A benchtop plasma cleaner needs a lid over its whole cabinet. Service staff take it off with a tool, and lifting it must stop the plasma.

The frame's top opening is 509.2 mm wide and 409.2 mm deep. In each corner is an M4 thread, 11 mm in from both edges. These corner tabs, and a ledge at the middle of the front and rear edges, support the lid 1.9 mm below the frame's top face.

A safety switch stands near the right edge. Its plunger rises 1.75 mm above the support level when free and must be held down to that level. Beside it, a bracket's upper edge lies at support level.

Cooling air has its openings elsewhere in the cabinet. No 12 mm finger may get in from above. The lid carries only its own weight and needs an earth lead underneath. Yearly need: 200.

The lid has to close the opening and press one switch, and a plain flat sheet does both. I cut it by laser from 1.9 mm DC01, so that it lies flush with the frame, and powder coat it.

Its outline is 506.2 x 406.2 mm with 3 mm corner radii, which leaves 1.5 mm all round for a welded frame that is not quite square. Four 5.5 mm holes take the M4 screws with 0.75 mm of play on every side, so the gap can be evened out before tightening.

There are no slots. The air has its openings elsewhere, and a closed sheet keeps fingers out without a grille.

The sheet pushes the switch's plunger down 1.75 mm and then meets the bracket's edge. That edge sets the stroke, so sag in the sheet cannot overdrive the switch. The panel weighs 506 × 406 × 1.9 mm³ × 7.85 g/cm³ = 3.1 kg, which one person can lift off. The flat underside leaves room for the earth lead's tab.

The model, in OpenSCAD:

```openscad
// Top panel.

$fn = 96;

SHEET = 1.9;
WIDE_4 = 5.5;  // M4 clearance hole where welded or folded pieces meet
WIDTH = 560;
DEPTH = 460;
TUBE = 25.4;
OPEN_W = WIDTH - 2 * TUBE;
OPEN_D = DEPTH - 2 * TUBE;
PANEL_GAP = 1.5;   // gap to the welded frame
PANEL_R = 3;       // corner radius
PANEL_SCREW = 11;  // screws from the frame
eps = 0.01;

// The four corners of a rectangle with half sides a and b.
function corners(a, b) = [[-a, -b], [a, -b], [a, b], [-a, b]];

function panel_screws(w, h) = corners(w / 2 - PANEL_SCREW, h / 2 - PANEL_SCREW);

module cut_circles(d, at) {
    for (p = at)
        translate(p) circle(d = d);
}

// The outline and corner holes of the panel for a frame opening of w by h.
module panel_blank(w, h) {
    difference() {
        offset(r = PANEL_R)
            square([w - 2 * (PANEL_GAP + PANEL_R), h - 2 * (PANEL_GAP + PANEL_R)], center = true);
        cut_circles(WIDE_4, panel_screws(w, h));
    }
}

// A panel's outer face is z = 0.
module panel() {
    translate([0, 0, -SHEET])
        linear_extrude(height = SHEET)
            panel_blank(OPEN_W, OPEN_D);
}

panel();
```
